- Stiffens the middle of a scissor lift's arm, where bending peaks at 9.1 kN m.
- The arm is a plate 20 thick and 156 high, with a 46 bore at its centre pivot. That pivot is the datum.
- The arm has threaded M10 holes at ±130 and ±490 along it, each at 0 and ±60 across.
- A 40 mm pivot pin passes through the centre; it must not bear on this part.
- A lift cylinder's eye moves past, 30 from the arm's face. Nothing may stand out toward it further than 20 from that face.
- Indoors; made for both sides of the lift, 20 a year.

Alone, the arm would see about 115 N/mm² at its pivot bore. A plate 15 thick and of the same height, screwed on beside it, brings that down to about 66 N/mm². It is S355, laser-cut to 1,040 × 156 with corners of 10, so it reaches 30 beyond the last row of screws.

Fifteen thick leaves 15 to the cylinder's eye, provided no head stands out. The twelve holes are therefore 11 wide and countersunk to 22.4. They are countersunk on both faces, and since the pattern is symmetric the plate can't be fitted the wrong way round.

The centre hole is 41, half a millimetre clear of the pin all round, so the load stays in the arm's bush.

CAD program (CadQuery, mm):

```python
"""Inner doubler."""

import cadquery as cq


def grid(us, vs):
    return [(u, v) for u in us for v in vs]


ARM_W = 156
DOUBLER_L, DOUBLER_T, DOUBLER_SINK = 1040, 15, 22.4  # countersunk for ISO 10642 M10
DOUBLER_HOLES = grid((-490, -130, 130, 490), (-60, 0, 60))
CENTRE_BUSH = (40, 46)

holes = DOUBLER_HOLES
centre_hole = CENTRE_BUSH[0] + 1

plate = (
    cq.Workplane("XY")
    .box(DOUBLER_T, DOUBLER_L, ARM_W)
    .edges("|X")
    .fillet(10)
    .faces(">X")
    .workplane(origin=(0, 0, 0))
    .hole(centre_hole)
)

# Cones of 90 degrees in both faces of the plate
for face in (">X", "<X"):
    plate = (
        plate.faces(face)
        .workplane(origin=(0, 0, 0))
        .pushPoints(holes)
        .cskHole(11, DOUBLER_SINK, 90)
    )

result = plate
```
